This wheel takes the drive from a servo's motor at 22,000 rpm. The brass motor pinion has ten teeth of module 0.3, shifted +0.4, at 5.85 mm centres, and the wheel must gear it down 2.9 times. With the gear deck as height 0, the pinion's teeth end at 1.45. A fixed round boss, 3.3 mm across, stands on the wheel's axis up to 2.65. Above it, from 2.7 to 3.9, is the stub of the steel pinion that the wheel has to turn: ten teeth, 3.3 mm over their tips. Another wheel sweeps over everything from 4.6 up. Stall torque at the motor is 4.1 N mm. The train is greased, should run quietly, and is built 20,000 times a year.

The wheel has to mesh low but drive a pinion that starts 2.7 mm up, with a fixed boss between. So it is a bell: a toothed rim at the bottom, and a sleeve 6.0 mm across that rises round the boss and closes on the stub. Its bore of 3.9 mm clears the boss by about 0.3 mm all round.

Tooth force is 4.1 / 1.5 = 2.7 N. At the tip of one tooth it acts 0.63 mm above a root that the shift and the backlash leave only 0.41 mm thick. With a 1.2 mm face that is 6 x 2.7 x 0.63 / (1.2 x 0.41²), or about 50 MPa. Acetal yields at about 65 MPa, so it carries a stall, but with a margin of only 1.3. It runs more quietly on brass than steel would. Its shift of -0.4 matches the pinion's.

It is moulded straight round the steel stub. Twelve N mm on ten keyed teeth is only about 2 MPa, so no press fit or glue is needed. The top ends at 3.9, which leaves 0.7 mm under the next wheel for what remains of the gate.

The model, in build123d:

```python
"""First wheel. Acetal, moulded round the first pinion's stub teeth, which start at z = 0."""

import math
from build123d import *

DRAFT, EDGE_R = 0.5, 0.2
PINION_TEETH, SHIFT, PRESSURE_ANGLE = 10, 0.4, 20
FINE, COARSE = 0.3, 0.4  # the first meshes would be 0.2 to 0.25, but the finest hob is 0.3
MESHES = [(FINE, 29), (FINE, 32), (FINE, 32), (FINE, 33), (COARSE, 29)]
BACKLASH = [0.055, 0.05, 0.05, 0.01, 0.01]  # of each mesh; with the play in bores and bearings it comes to 0.49 deg at the horn
PINION_THINNING = 0.005
GEAR_BORE = 1.5
FIRST_WHEEL_Z, FIRST_Z, FIRST_L, FIRST_FACE = 19.55, 22, 3, 1.2
BELL_BORE, BELL_D = 3.9, 6  # the first wheel hangs from its pinion like a bell, round the middle pin's boss
SPIGOT = (2.3, 0.3)  # on the first pinion, across and high: it carries the third gear clear of the second wheel
STUB_D = {FINE: 3.3, COARSE: 4.4}  # a pinion's teeth are turned down to this where they key into its wheel
SOCKET_D = {FINE: 2.7, COARSE: 3.6}
FINE_LEAD_IN = 0.1
ON_BASE = (Align.CENTER, Align.CENTER, Align.MIN)


def level(z):
    return Plane.XY.offset(z)


def extrude_drafted(amount, taper=DRAFT, mode=Mode.ADD):
    """Extrudes the pending sketch along z, with sides that lean in as they leave it."""
    prisms = extrude(amount=amount, mode=Mode.PRIVATE)
    box = prisms.bounding_box()
    neutral = Plane((0, 0, box.min.Z if amount > 0 else box.max.Z), z_dir=(0, 0, amount))
    add([prism.draft([f for f in prism.faces() if abs(f.normal_at().Z) < 0.5], neutral, taper) for prism in prisms.solids()], mode=mode)


def polar(radius, angle):
    return radius * math.cos(angle), radius * math.sin(angle)


def top_edges(shape):
    return shape.faces().sort_by(Axis.Z)[-1].edges()


def tip_radius(module, teeth, shift):
    return module * (teeth / 2 + 1 + shift)


def gear_outline(module, teeth, shift, thinning=PINION_THINNING, tip=None, root=None):
    """Involute spur teeth, the first on +x; tip and root cut them short."""
    pressure = math.radians(PRESSURE_ANGLE)
    pitch = module * teeth / 2
    base = pitch * math.cos(pressure)
    tip, root = tip or tip_radius(module, teeth, shift), root or pitch - module * (1.25 - shift)

    def flank(radius, side):
        roll = math.acos(min(base / radius, 1))
        half = (math.pi / 2 + 2 * shift * math.tan(pressure)) / teeth - thinning / (2 * pitch)
        return polar(radius, side * (half + math.tan(pressure) - pressure - math.tan(roll) + roll))

    with BuildSketch(mode=Mode.PRIVATE) as tooth:
        with BuildLine():
            for side in (1, -1):
                Line(flank(root / 2, side), flank(base, side))
                ThreePointArc(flank(base, side), flank((base + tip) / 2, side), flank(tip, side))
            ThreePointArc(flank(tip, 1), (tip, 0), flank(tip, -1))
            Line(flank(root / 2, 1), flank(root / 2, -1))
        make_face()
    with BuildSketch(mode=Mode.PRIVATE) as gear:
        Circle(root)
        with PolarLocations(0, teeth):
            add(tooth.sketch)
    return gear.sketch


def wheel_outline(mesh):
    return gear_outline(*MESHES[mesh], -SHIFT, BACKLASH[mesh] - PINION_THINNING)


def turned(*corners):
    """A body of revolution about z through (radius, z) corners."""
    with BuildPart(mode=Mode.PRIVATE) as body:
        with BuildSketch(Plane.XZ):
            Polygon(*corners, align=None)
        revolve(axis=Axis.Z)
    return body.part


def pinion_profile(module, length, stub):
    """The (radius, z) corners of a pinion's turned blank, from its stub end at z = 0."""
    tip = tip_radius(module, PINION_TEETH, SHIFT)
    start = STUB_D[module] / 2 if stub else tip
    shoulder = [(start, stub), (tip, stub)] if stub else []
    return [(start - FINE_LEAD_IN, 0), (start, FINE_LEAD_IN), *shoulder, (tip, length - FINE_LEAD_IN), (tip - FINE_LEAD_IN, length)]


def pinion(module, length, stub, bore=GEAR_BORE):
    with BuildPart(mode=Mode.PRIVATE) as gear:
        with BuildSketch():
            add(gear_outline(module, PINION_TEETH, SHIFT, tip=tip_radius(module, PINION_TEETH, SHIFT + 0.1)))
        extrude(amount=length)
        add(turned((bore / 2, 0), *pinion_profile(module, length, stub), (bore / 2, length)), mode=Mode.INTERSECT)
    return gear.part


def make_first_pinion():
    with BuildPart() as gear:
        add(pinion(FINE, FIRST_L, FIRST_FACE))
        with BuildSketch(level(FIRST_L)):
            Circle(SPIGOT[0] / 2)
            Circle(GEAR_BORE / 2, mode=Mode.SUBTRACT)
        extrude(amount=SPIGOT[1])
    return gear.part


cored = True

rim = FIRST_WHEEL_Z - FIRST_Z
with BuildPart() as wheel:
    with BuildSketch(level(rim)):
        add(wheel_outline(0))
    extrude(amount=FIRST_FACE)
    with BuildSketch(level(rim + FIRST_FACE)):
        Circle(BELL_D / 2)
    extrude_drafted(-rim)
    fillet(top_edges(wheel), EDGE_R)
    with BuildSketch(level(rim)):
        Circle(BELL_BORE / 2)
    extrude_drafted(-rim, mode=Mode.SUBTRACT)
    if cored:
        Cylinder(SOCKET_D[FINE] / 2 - EDGE_R, FIRST_FACE, align=ON_BASE, mode=Mode.SUBTRACT)
        add(make_first_pinion(), mode=Mode.SUBTRACT)

result = wheel.part
```
